Behind the wrist of a prosthetic hand, four finger cords must share one pull. This part floats on the cords and does the sharing.

- Index and middle finger are tied to the two ends of one 1 mm cord, ring and little finger to those of another. Each cord must slide through the part, so that one finger can stop while its neighbour goes on.
- The knots, about 2.7 mm thick, stay outside the part.
- A third cord, 1 mm, passes through on the opposite side and carries the pull, up to 150 N.
- The cords leave in slightly different directions and must not chafe.
- Nothing guides the part; it may tilt. It should stay within 35 by 30 mm, to lie flat at the wrist.
- Sweat; 50 a year.

Two sliding cords need two holes each, and the pulling cord one, so the plate has five holes. Each finger cord goes down through one hole and up through its partner, 9 to 10 mm away, and shifts when one finger is held. The pulling cord's hole lies at the opposite edge.

All holes are 2.4 mm, roomy for a 1 mm cord. Their rims at both faces, and the plate's upper and lower edges, are rounded by 1.2 mm. A 0.4 mm chamfer would leave corners for the cords to chafe on, also under the plate, where half of the pulling cord leaves.

No grooves guide the cords over the plate. A groove 0.6 mm deep would cut through a 0.4 mm chamfer and end at the hole in a square edge, and at the plate's edge it would take away the upper half of the rounding. A taut cord keeps its direction without one, and over a round rim it can leave in any direction.

It is printed flat and solid in PLA, 3.6 mm thick, so the pull lies in the plane of the layers. The steps that the layers leave on the roundings are rubbed smooth before the cords are threaded. About 3.4 mm of plastic stands outside the pulling hole, which makes a section of 11 mm² without the rounded corners; 150 N over two such shear faces is about 7 MPa. The lobed outline, about 27 by 25 mm, keeps material round each hole.

The part in build123d (millimetres):

```python
"""Finger plate."""

from build123d import *

PLATE_T, PLATE_EDGE, PLATE_HOLE = 3.6, 1.2, 2.4  # the edge's radius is also that of the holes' rims, as cords run over both
PLATES = {
    "finger plate": dict(
        at=(3, -33, 0),
        outline=[(-13.5, 0), (-11.5, 4), (-8, 6), (-5, 9.5), (-1, 10.5), (2, 9.5), (6, 11), (11, 10.5), (13.5, 7), (13, 2), (12, -2), (12, -6),
                 (9.5, -8.5), (5, -10), (2, -13), (-3, -13), (-6, -10.5), (-8.5, -7.5), (-12.5, -4.5)],
        holes=[(-8.5, -1), (-1.5, 4.5), (6.5, -3), (9.5, 6.5), (-0.5, -9)]),
    "pull plate": dict(
        at=(22, -59, 0),
        outline=[(-12, -5), (-9.5, -0.5), (-5, 3), (-1, 6), (3, 9), (7, 9), (10, 8), (10.5, 4.5), (7.5, 1.8), (5.8, -0.8), (7.8, -4.5), (6, -6.7), (-1, -6), (-5.5, -8), (-10, -8)],
        holes=[(-8.5, -4.5), (6, 5.8), (1.5, 0), (-4.5, -0.5)])}  # another plate, on which the pulling cord is tied; not used for this part

name = "finger plate"

plate = PLATES[name]
with BuildPart() as part:
    with BuildSketch():
        with BuildLine():
            Spline(*plate["outline"], periodic=True)
        make_face()
    extrude(amount=PLATE_T)
    fillet(part.edges().group_by(Axis.Z)[-1], PLATE_EDGE)
    fillet(part.edges().group_by(Axis.Z)[0], PLATE_EDGE)
    with Locations(*plate["holes"]):
        Hole(PLATE_HOLE / 2)
    fillet(part.edges().filter_by(GeomType.CIRCLE).filter_by(lambda e: e.is_closed), PLATE_EDGE)  # both rims of every hole

result = part.part
```
